A bench mixer turns this part at up to 70 rpm, at any angle, with twenty 15 mL tubes lying radially in spring clips; it overhangs on the motor's shaft, so weight counts. From its axis: the hub has a 42 mm flange, a centring spigot 17.6 mm across and 1.5 mm high, and four M4 threads on a 30 mm circle; clips sit every 18 degrees at radii of 90 and 131 mm, with twenty more midway between those at 131 mm, each foot 15 mm long with two 2.5 mm holes 7.5 mm apart radially; tube tips may lie no farther out than 46.5 mm, which users must be able to see; and the stand leaves 149 mm of radius. Tubes are pressed in with up to 15 N at 131 mm, and each of the 3,000 made yearly is washed and repeatedly autoclaved at 121 °C.

Low weight and the autoclave point to aluminium sheet. At 288 × 2 mm the disc weighs 64,200 mm² × 2 mm × 2.7 mg/mm³ = 350 g; steel would weigh 1 kg.

Pressing in a tube puts 15 × (131 − 21) = 1,650 N mm on the disc at the flange's edge. If a strip only as wide as the flange carried it, the stress would be 6 × 1,650 / (42 × 2²) = 59 MPa, against about 190 MPa at yield. At 1 mm thick the same sum gives 236 MPa.

The rim lies 5.5 mm beyond the outer clips' feet and 5 mm inside the stand's limit. A laser cuts the outline and 120 rivet holes of 2.5 mm in one run, so no punch is needed. But it leaves sharp edges, and users handle the disc and it turns within their reach: so before anodising, the rim is rounded by 0.3 mm on both faces and the holes are deburred. The 18 mm bore centres on the spigot with 0.2 mm a side, and 4.5 mm holes clear the screws. Four 3 mm holes on a 35 mm circle are spare: no other part uses them, and they can be left out, but the model still has them.

Twenty lines engraved at 46.5 mm show the limit for the tube tips. Anodising, 10 µm thick, protects the surface in steam and in washing with neutral detergent. Alkaline detergents, common in laboratory washers, dissolve it and then the aluminium, so the user's instructions must rule them out.

CAD program (build123d, mm):

```python
"""Disc."""

from build123d import *

M4_CLEAR = 4.5
TICK_DEEP = 0.3
DISC_D = 288
DISC_T = 2
RIM_R = 0.3  # on both faces, for users' hands; the holes are only deburred
DISC_BORE = 18
HUB_PCD = 30
SPARE_PCD, SPARE_D = 35, 3
TUBES, RING_IN, RING_OUT = 20, 90, 131
RIVET_PITCH = 7.5
RIVET_HOLE = 2.5
TUBE_TIP = 46.5
TIP_MARK = (0.2, 6)  # with its tip on or inside this mark, a tube clears the bench at full tilt


def ring(radius, between=False):
    """Places of a ring of clips, in line with the tubes or between them."""
    return [Rot(0, 0, 360 / TUBES * (i + between / 2)) * Pos(radius, 0, 0) for i in range(TUBES)]


CLIP_PLACES = [place * Rot(0, 0, 180) for place in ring(RING_IN)] + ring(RING_OUT) + ring(RING_OUT, True)  # the inner clips are turned to face the outer ones
RIVET_PLACES = [place * Pos(s * RIVET_PITCH / 2, 0, 0) for place in CLIP_PLACES for s in (-1, 1)]


def disc_outline():
    with BuildSketch() as face:
        Circle(DISC_D / 2)
        Circle(DISC_BORE / 2, mode=Mode.SUBTRACT)
        with PolarLocations(HUB_PCD / 2, 4):
            Circle(M4_CLEAR / 2, mode=Mode.SUBTRACT)
        with PolarLocations(SPARE_PCD / 2, 4, 45):
            Circle(SPARE_D / 2, mode=Mode.SUBTRACT)
        with Locations(*RIVET_PLACES):
            Circle(RIVET_HOLE / 2, mode=Mode.SUBTRACT)
    return face.sketch


with BuildPart() as disc:
    extrude(disc_outline(), DISC_T)
    fillet(disc.edges().sort_by(SortBy.LENGTH)[-2:], RIM_R)  # the rim's two edges are the longest
    with BuildSketch(Plane.XY.offset(DISC_T)), Locations(*ring(TUBE_TIP)):
        Rectangle(*TIP_MARK)
    extrude(amount=-TICK_DEEP, mode=Mode.SUBTRACT)

result = disc.part
```
